In a machine that bends a patient's knee, a sliding carriage pushes a tubular leg cradle through one hinge. This is the hinge's pin.

- Cradle: two lugs, each 4 mm thick with an 8.02 mm hole; their outer faces are 38.4 mm apart.
- Carriage: a boss between the lugs with two plain polymer bushes for an 8 mm shaft. Each barrel is 4.5 mm long, with its middle 11.75 mm from the hinge's centre.
- Load: 700 N across the pin, from drive and leg weight together.
- Motion: about 40° back and forth, slowly, for hours a day, without lubrication.
- Disinfectant reaches it.
- It must come out with hand tools for service, from one side.
- 1,200 a year.

Dry polymer bushes need a smooth shaft that doesn't rust, and a coating would wear through. So the pin is turned from 303 stainless bar, which machines freely.

The shank is 7.96 mm, an easy fit in lugs and bushes. Each side carries 350 N over the 5.45 mm from bush middle to lug middle: 1.9 N m, or 39 MPa in bending. Pressure in a bush is 350 / (8 × 4.5) = 9.7 MPa.

A head 13 mm across and 2 mm thick stops the pin on one side. On the other, a groove 6 mm in diameter and 0.75 mm wide takes an E-clip, which a screwdriver removes. The groove starts 38.7 mm under the head, so the lugs have 0.3 mm of play and aren't squeezed. It lies outside the lugs, where there is no bending.

The end is chamfered for entry and keeps a small centre hole.

The model, in CadQuery:

```python
"""Pivot pin."""

import cadquery as cq

PIVOT_BOSS_L = 28
LUG_T = 4
STRUT_LUG_Y = PIVOT_BOSS_L / 2 + 1.2
PIVOT_PIN_GRIP = 2 * (STRUT_LUG_Y + LUG_T) + 0.3


def lathe(points):
    """A half section for revolving about z."""
    return cq.Workplane("XZ").polyline(points).close()


def pin_profile(d, grip, head, groove):
    """A headed pin with the groove of an E-clip; its head bears on z = 0, and a long one keeps its centre hole."""
    r = d / 2 - 0.02
    return [(0, 2), (head / 2 - 1, 2), (head / 2, 1), (head / 2, 0), (r, 0), (r, -grip), (groove / 2, -grip), (groove / 2, -grip - 0.75),
            (r, -grip - 0.75), (r, -grip - 2.1), (r - 0.4, -grip - 2.5)] + ([(1.15, -grip - 2.5), (0, -grip - 0.5)] if grip > 3 * d else [(0, -grip - 2.5)])


PIVOT_PIN = (8, PIVOT_PIN_GRIP, 13, 6)
profile = pin_profile(*PIVOT_PIN)

result = lathe(profile).revolve(360, (0, 0, 0), (0, 1, 0))
```
